A toy digger's cab needs a curved back, through which a control rod passes. The origin is the cab's turning axis at the floor's top; x points forward.

- Plan: the back follows a radius of 97.5 mm about x = 5, so its middle is at x = −92.5. The roof's rear lip hangs 0.85 mm outside it.
- The side walls' outer faces are at 37.5 mm either side of the middle, and end at x = −83.8. The corners must be closed.
- The roof's underside is at 48 mm over the side walls and 69.6 mm in the middle.
- The floor, 0.8 mm thick, has two slots of 3.3 × 0.85 mm under the curve, 10.2 mm either side of the middle.
- On the middle line pass a fixed strip (6 mm wide, up to 1.2 mm high) and the rod (6 mm wide, 4.4 to 5.9 mm high). Inside, the rod has shoulders 11 mm wide that stop against this wall. A child may pull with 30 N.
- It should show a door in relief. Make 30,000 a year.

The wall has to close the cab and also stop the rod. Sheet steel, DC01 of 0.35 mm, is blanked, then curved, embossed and flanged in one stroke, trimmed and enamelled.

Flanges at both sides lap over the side walls up to x = −81, which closes the corners. The top edge is trimmed to the roof's underside and stands behind its lip. The port is 8 mm wide and 6.3 mm high from the floor. It passes strip and rod, and leaves 1.5 mm of wall behind each of the rod's shoulders.

Two tabs, 3 mm wide, are bent inward under the floor close to the port, where the pull arrives. At 15 N each they see 14 MPa in shear. How far the thin wall bulges round the port is to be tested. A bead along the foot and the raised door, both 0.8 mm proud, stiffen the sheet.

The part in OpenSCAD (millimetres):

```openscad
/*
Rear wall.
*/

$fn = 96;
ARC_FN = 360; // for the large radii of wall and crown
eps = 0.01;

TIN = 0.35;
PLATE = 0.8;
TAB_W = 3;
TAB_LEG = 1.6;
CAB_REAR = -85;
CAB_Y = 37.5;
BULGE = 7.5;
LAP = 4;
EAVE = 48;
RIDGE = 67.5;
RIDGE_Y = 23.5;
CROWN = 2.5;
EMBOSS = 0.8;
REAR_DOOR_Z = 29.5;
REAR_DOOR_SIZE = [28, 45];
BEAD_R = 2;
BEAD_Z = 2.2;
REAR_TAB_ANGLE = 6;
ROD_PORT = [8, 6.3];

function polar(r, angle, origin = [0, 0]) = origin + r * [cos(angle), sin(angle)];

function bearing(a, b) = atan2(b[1] - a[1], b[0] - a[0]);

REAR_R = (pow(CAB_Y, 2) + pow(BULGE, 2)) / (2 * BULGE);
REAR_CENTRE = CAB_REAR - BULGE + REAR_R;

// A tab under a round wall; it passes a sheet whose underside is at z and is then bent inward.
module round_tab(r, t, z, span) {
    inner = r - t;
    under = z - t;
    bend = [r - 1.5 * t, under + 1.5 * t];
    rotate_extrude(angle = span, $fn = ARC_FN)
        polygon(concat(
            [[inner, eps], [r, eps]],
            [for (a = [0:-7.5:-90]) polar(1.5 * t, a, bend)],
            [[inner - TAB_LEG, under], [inner - TAB_LEG, z]],
            [for (a = [-90:7.5:0]) polar(t / 2, a, bend)]
        ));
}

// A rib with round ends, pressed out along the foot of a wall.
module bead(r, reach, inset) {
    translate([REAR_CENTRE, 0, BEAD_Z]) {
        rotate([0, 0, 180 - reach])
            rotate_extrude(angle = 2 * reach, $fn = ARC_FN)
                translate([r, 0])
                    circle(BEAD_R - inset, $fn = 48);
        for (side = [-1, 1])
            rotate([0, 0, 180 + side * reach])
                translate([r, 0, 0])
                    sphere(BEAD_R - inset, $fn = 48);
    }
}

// All that lies under the roof's face: crown, slopes and flat seam flanges.
module roof_form(inset) {
    crown_r = (pow(RIDGE_Y, 2) + pow(CROWN, 2)) / (2 * CROWN);
    slope = bearing([RIDGE_Y, EAVE + TIN], [CAB_Y, RIDGE]);
    eave = [CAB_Y - inset * tan(slope / 2), EAVE + TIN - inset];
    side = [polar(35, 180 - slope, eave), eave, [CAB_Y + 10, eave[1]], [CAB_Y + 10, -10]];
    eave_r = 2 * TIN + inset;
    ridge_r = 2.5 - inset;
    translate([-100, 0, 0])
        rotate([90, 0, 90])
            linear_extrude(40)
                offset(r = ridge_r) offset(delta = -ridge_r)
                    intersection() {
                        offset(r = -eave_r) offset(delta = eave_r)
                            polygon(concat(side, [for (i = [3:-1:0]) [-side[i][0], side[i][1]]]));
                        translate([0, RIDGE + CROWN - crown_r])
                            circle(crown_r - inset, $fn = ARC_FN);
                    }
}

// The raised door, with sloping flanks and a face that follows the wall.
module door(inset) {
    height = 2.4;
    corner_r = 5 - 2 * inset;
    intersection() {
        translate([CAB_REAR - BULGE + 1.5, 0, REAR_DOOR_Z])
            rotate([0, -90, 0])
                hull()
                    for (i = [-1, 1], j = [-1, 1])
                        translate([i * (REAR_DOOR_SIZE[1] / 2 - 5), j * (REAR_DOOR_SIZE[0] / 2 - 5), 0])
                            cylinder(h = height, r1 = corner_r, r2 = corner_r - height * tan(60));
        translate([REAR_CENTRE, 0, 0])
            cylinder(h = 200, r = REAR_R + EMBOSS - inset, center = true, $fn = ARC_FN);
    }
}

// All that lies inside the rear wall's face, with its raised door and the foot's bead.
module rear_form(inset) {
    corner_r = 1 - inset;
    reach = asin((CAB_Y - LAP - BEAD_R) / REAR_R);
    translate([0, 0, -10])
        linear_extrude(90)
            offset(r = corner_r) offset(delta = -corner_r)
                intersection() {
                    translate([REAR_CENTRE, 0])
                        circle(REAR_R - inset, $fn = ARC_FN);
                    translate([CAB_REAR, 0])
                        square([30, 2 * (CAB_Y + TIN - inset)], center = true);
                }
    door(inset);
    bead(REAR_R + EMBOSS - BEAD_R, reach, inset);
}

module rod_port() {
    translate([CAB_REAR - BULGE - 5, -ROD_PORT[0] / 2, -eps])
        cube([10, ROD_PORT[0], ROD_PORT[1] + eps]);
}

module wall() {
    difference() {
        intersection() {
            translate([-100, -50, 0])
                cube([100 + CAB_REAR + LAP, 100, 75]);
            rear_form(0);
            roof_form(TIN);
        }
        rear_form(TIN);
        rod_port();
    }
}

span = TAB_W / REAR_R * 180 / PI;

union() {
    wall();
    for (side = [-1, 1])
        translate([REAR_CENTRE, 0, 0])
            rotate([0, 0, 180 + side * REAR_TAB_ANGLE - span / 2])
                round_tab(REAR_R, TIN, -PLATE, span);
}
```
